The right front post of a switchgear cabinet is a channel open to the rear, with door-lock gear inside, and this cover closes it off from the high-voltage cable compartment. With x from the cabinet's middle, y from its front and z from the floor, the opening lies between the post's inner leg, whose channel side is at x 330 and whose edge is at y 80, and the side sheet at x 398, from the floor at z 40 to a bearer at z 793; the bearer's 2 mm lip hangs down the side sheet to z 760, behind y 82, and the cover is pushed forward past it. The inner leg has two 6.6 mm holes for M6 screws, at y 63, z 216.5 and 616.5. A turning 20 mm shaft passes through at x 364, z 750, and its bracket occupies the inner leg from z 640 upward; the cover bears no load, must be fixed from the doorway before the shaft is pushed through, and 600 a year are needed.

An angle is enough: one leg shuts the opening, and the other lies on the post and takes the screws. I punch and fold it from 2 mm coated steel, 752 mm long, which leaves 0.5 mm at floor and bearer. The closing leg is 67.5 mm wide, 0.5 mm short of the side sheet.

The 32 mm flange lies inside the post's inner leg. It has two M6 threads, 400 mm apart, with collars drawn into the channel, so the screws go in from the doorway and need no nuts behind. At z 635 the flange stops, 5 mm under the shaft's bracket; the first 4 mm of the closing leg are cut away above it too.

A 21 mm hole gives the shaft 0.5 mm all round. The upper outer corner is notched 2 x 40 mm, since the cover would otherwise catch on the bearer's lip as it is pushed forward. The lower corner has the same notch.

The model, in CadQuery:

```python
"""Lower duct cover right. Its origin lies at x 330, y 82, z 416.5 of the cabinet, and its axes run the same way."""

import cadquery as cq

COLLAR_H = 1.5  # drawn round a tapped hole in sheet
WIDTH = 800
T = 2
HALF = WIDTH / 2
INNER = HALF - T
OPENING = 328  # half the clear width between the posts
LIP, LIP_LINE = 32, 19  # the cover's flange, and how far its screws lie from the closing leg's rear face
RIM = 40  # height of the floor, and length of the notches
BEARER_Z = 795
DUCT_Z, DUCT_GAP = (RIM, BEARER_Z - T), 0.5  # the cover shuts the post's channel from floor to bearer
DUCT_FLANGE_TOP = 635
DRIVE_X = 364
DRIVE_Z = 750
DRIVE_D = 20

DUCT_SCREWS = [(-LIP_LINE, z) for z in (-200, 200)]
SCREW_D = 6

width, half = INNER - OPENING - T - DUCT_GAP, (DUCT_Z[1] - DUCT_Z[0]) / 2 - DUCT_GAP
mid_z = sum(DUCT_Z) / 2

# bent sheet, the inside radius is one thickness
cover = (
    cq.Workplane("XY")
    .polyline([(width, 0), (0, 0), (0, -LIP), (T, -LIP), (T, -T), (width, -T)])
    .close()
    .extrude(half, both=True)
)
cover = cover.edges(cq.selectors.NearestToPointSelector((0, 0, 0))).fillet(2 * T)
cover = cover.edges(cq.selectors.NearestToPointSelector((T, -T, 0))).fillet(T)

# The upper corner is notched to pass the bearer's lip; the lower notch only matches it.
notches = (
    cq.Workplane("XY")
    .pushPoints([(width - T / 2, -T / 2)])
    .rect(T, T)
    .extrude(half, both=True)
    .cut(cq.Workplane("XY").box(3 * width, 3 * LIP, 2 * (half - RIM)))
)
cover = cover.cut(notches)

# tapped holes with collars on the sheet's far side
collars = cq.Workplane("YZ").pushPoints(DUCT_SCREWS).circle((SCREW_D + T) / 2).extrude(T + COLLAR_H)
holes = cq.Workplane("YZ").pushPoints(DUCT_SCREWS).circle(SCREW_D / 2).extrude(T + COLLAR_H)
cover = cover.union(collars).cut(holes)

# the flange stops short of the cover's top
flange_top = DUCT_FLANGE_TOP - mid_z
cover = cover.cut(
    cq.Workplane("XY", origin=(0, -LIP, flange_top)).box(2 * T, LIP, half - flange_top, centered=False)
)

# passage for the drive
drive_hole = (
    cq.Workplane("XZ")
    .center(DRIVE_X - OPENING - T, DRIVE_Z - mid_z)
    .circle((DRIVE_D + 1) / 2)
    .extrude(T)
)
result = cover.cut(drive_hole)
```
